It holds a butter cartridge over passing toast while a piston presses the butter out. The cartridge drops in from above and lifts out by hand.

Datum: cartridge axis at its open rear end; distances go forward.
- Barrel 32 mm across from 4 to 57 mm. Behind it is a 29 mm spigot, ahead a 16 mm nose with its jets underneath.
- A screw head 5.5 mm across stands on the barrel's front shoulder, 12 mm below the axis. It must keep the jets downward.
- The piston pushes forward with 120 N, 200 N at stall.
- A vertical plate, 60 mm to the right, carries the holder. M4 threads at axis height, 18 and 41 mm forward.
- Toast passes from 36.5 mm forward on, up to 23.8 mm below the axis.
- One a year.

Two forks open at the top let the cartridge drop in. The front fork takes the thrust, so it is bent straight from the wall that is screwed to the plate, with no joint between. Its 16.1 mm slot carries the nose, and a 5.9 mm notch below takes the screw head and stops the cartridge turning.

The thrust acts 58.5 mm from the wall's middle. At 120 N that is 7.0 N m on 46 × 3² / 6 = 69 mm³, or 102 MPa. At stall it is 170 MPa, still under the roughly 190 MPa yield of 5052-H32. This sets the 3 mm sheet.

The front fork ends 23 mm below the axis, just over the thickest toast. The rear fork needs a shelf that hangs lower, 30 mm below the axis. That shelf ends 31 mm forward, about 6 mm behind the toast's path.

Laser and three bends make it in one piece. The cartridge has 0.2 mm of play at each fork.

CAD program (CadQuery, mm):

```python
"""Butter holder. The tube drops into its two forks. The front one, bent from the wall, takes the thrust, and its notch keeps the jets downward;
the rear one stands on a shelf behind the slice's way.
Drawn in the machine's coordinates: the cartridge's axis meets its open rear end at (89, 170, 375.5). Forward is -y, up is +z, and right, seen from the front, is +x"""

import cadquery as cq

PLATE = 3
BEND = {0.2: 1, 0.8: 1.2, 1: 1.5, 1.2: 1.8, 1.5: 2, 2: 2.5, 3: 4}  # inside radius by thickness
TUBE = 20
M4_CLEAR = 4.5
BUTTER_RAIL_X = 139
BUTTER_FACE = BUTTER_RAIL_X + TUBE / 2 + PLATE
BUTTER_X = 89
BUTTER_Z = 375.5
BUTTER_MOUTH = 170
BARREL_L = 57
SPIGOT_D = 29
SPIGOT_L = 4
NOSE_D = 16
KEY_R = 12
HOLDER_T = 3
HOLDER_DROP = 23
HOLDER_SHELF = 30


def bend_zone(t):
    return BEND[t] + t


def folded(workplane, start, corner, end, t):
    """Section of bent sheet: it runs along the first axis to the corner, then up the second, and the metal lies to the left."""
    (u, v), zone = corner, bend_zone(t)
    return (
        workplane.moveTo(start, v)
        .lineTo(u - zone, v)
        .tangentArcPoint((u, v + zone), relative=False)
        .lineTo(u, end)
        .lineTo(u - t, end)
        .lineTo(u - t, v + zone)
        .tangentArcPoint((u - zone, v + t), relative=False)
        .lineTo(start, v + t)
        .close()
    )


HOLDER_SCREWS = [(BUTTER_MOUTH - y, BUTTER_Z) for y in (18, 41)]

front, rear = BUTTER_MOUTH - BARREL_L - 0.2 - HOLDER_T, BUTTER_MOUTH - SPIGOT_L + 0.2 + HOLDER_T
wall, low, top, zone = BUTTER_FACE - PLATE, BUTTER_Z - HOLDER_DROP, BUTTER_Z + HOLDER_DROP, bend_zone(HOLDER_T)
tips, shelf, sole = BUTTER_X - 22, rear - HOLDER_SHELF, low - zone

front_fork = folded(
    cq.Workplane("XY", origin=(0, 0, low)), tips, (wall, front), rear - zone, HOLDER_T
).extrude(top - low)
shelf_bend = folded(
    cq.Workplane("XZ", origin=(0, shelf, 0)), tips, (wall, sole), top, HOLDER_T
).extrude(-(rear - zone - shelf))
rear_fork = folded(
    cq.Workplane("YZ", origin=(tips, 0, 0)), shelf, (rear, sole), BUTTER_Z + 8, HOLDER_T
).extrude(BUTTER_X + 22 - tips)
holder = front_fork.union(shelf_bend).union(rear_fork)

for y, width, drop in ((front, NOSE_D, 0), (front, 5.8, KEY_R), (rear - HOLDER_T, SPIGOT_D, 0)):
    notch = (
        cq.Workplane("XZ", origin=(0, y + HOLDER_T, 0))
        .center(BUTTER_X, BUTTER_Z - drop + 20)
        .slot2D(40 + width + 0.1, width + 0.1, 90)
        .extrude(HOLDER_T)
    )
    holder = holder.cut(notch)

screw_holes = (
    cq.Workplane("YZ", origin=(wall - HOLDER_T, 0, 0))
    .pushPoints(HOLDER_SCREWS)
    .circle(M4_CLEAR / 2)
    .extrude(HOLDER_T)
)
holder = holder.cut(screw_holes)

result = holder
```
